A microplate washer's needle head has two galleries drilled from its rear end; one of these parts closes each and comes out when the user passes a cleaning wire through. Measured inwards from the shoulder at the foot of a well 7.2 mm wide and 17 mm deep, the acetal has an M6 x 1 thread 10.5 mm long with a 5 mm core, then a smooth 4 mm bore from 12.3 mm on, and the side of the nearest needle stands at 16.8 mm. With an EPDM O-ring of 2.5 x 1 mm it must hold 1 bar of buffer, water or 70% ethanol, or 0.35 bar of vacuum, and keep liquid out of the thread; at two a head, 2,000 are needed a year.

To keep the thread dry, the seal has to sit ahead of it, in the smooth bore. The screw therefore carries a 3.9 mm nose that reaches 16 mm in. It stops 0.8 mm short of the needle and leaves little room for stale liquid.

A groove 2.5 mm in diameter and 1.5 mm wide holds the O-ring near the tip. In the 4 mm bore the 1 mm ring is squeezed to 0.75 mm, by 25%. Its outside of 4.5 mm passes the thread's 5 mm core without being cut.

The pressure pushes with only 12.6 mm² x 0.1 MPa = 1.3 N, so 7 mm of thread is ample even in acetal. A relief behind the thread, 4.6 mm in diameter and 2 mm long, lets the 7 mm head seat on the shoulder. It runs right up to the head, because the acetal's thread starts at the shoulder: a plain 6 mm collar only 0.5 mm long under the head couldn't enter the thread's 5 mm core and would hold the head 0.5 mm off the shoulder. The head has a 1.2 mm slot, since fingers can't reach into the well.

All of this is round but the slot, so the screw is turned, in 316 stainless steel for the salt in buffers, and the slot is milled.

The part in OpenSCAD (millimetres):

```openscad
// Sealing screw.

$fn = 96;

BORE_D = 4;
PLUG = [6, 1, 9];  // diameter, pitch, length
RELIEF = -2;  // from here right up to the head, as the acetal's thread starts at the shoulder
PLUG_D = 7;
PLUG_H = 2.5;
PLUG_SLOT = 1.2;
NOSE_D = BORE_D - 0.1;
NOSE_END = 16;
GROOVE_D = 2.5;
GROOVE = [-13.5, -15];  // a sealing screw seals at its tip, so its thread stays dry
eps = 0.01;

// Outside of a thread with its relief, from the tip to the shoulder.
function port_shank(d, pitch, length) =
    let (r = d / 2, neck = d / 2 - 0.7 * pitch)
    [
        [r - 0.5, -length],
        [r, 0.5 - length],
        [r, RELIEF],
        [neck, RELIEF],
        [neck, 0]
    ];

NOSE = [
    [NOSE_D / 2 - 0.2, -NOSE_END],
    [NOSE_D / 2, 0.2 - NOSE_END],
    [NOSE_D / 2, -PLUG[2]]
];

module screw() {
    difference() {
        rotate_extrude()
            polygon(concat(
                [[0, -NOSE_END]],
                NOSE,
                port_shank(PLUG[0], PLUG[1], PLUG[2]),
                [[PLUG_D / 2, 0], [PLUG_D / 2, PLUG_H], [0, PLUG_H]]
            ));

        // groove at the tip
        rotate_extrude()
            translate([GROOVE_D / 2, GROOVE[1]])
                square([NOSE_D - GROOVE_D / 2, GROOVE[0] - GROOVE[1]]);

        // screwdriver slot
        translate([-(PLUG_D + 2) / 2, -PLUG_SLOT / 2, PLUG_H - PLUG_SLOT])
            cube([PLUG_D + 2, PLUG_SLOT, PLUG_SLOT + eps]);
    }
}

screw();
```
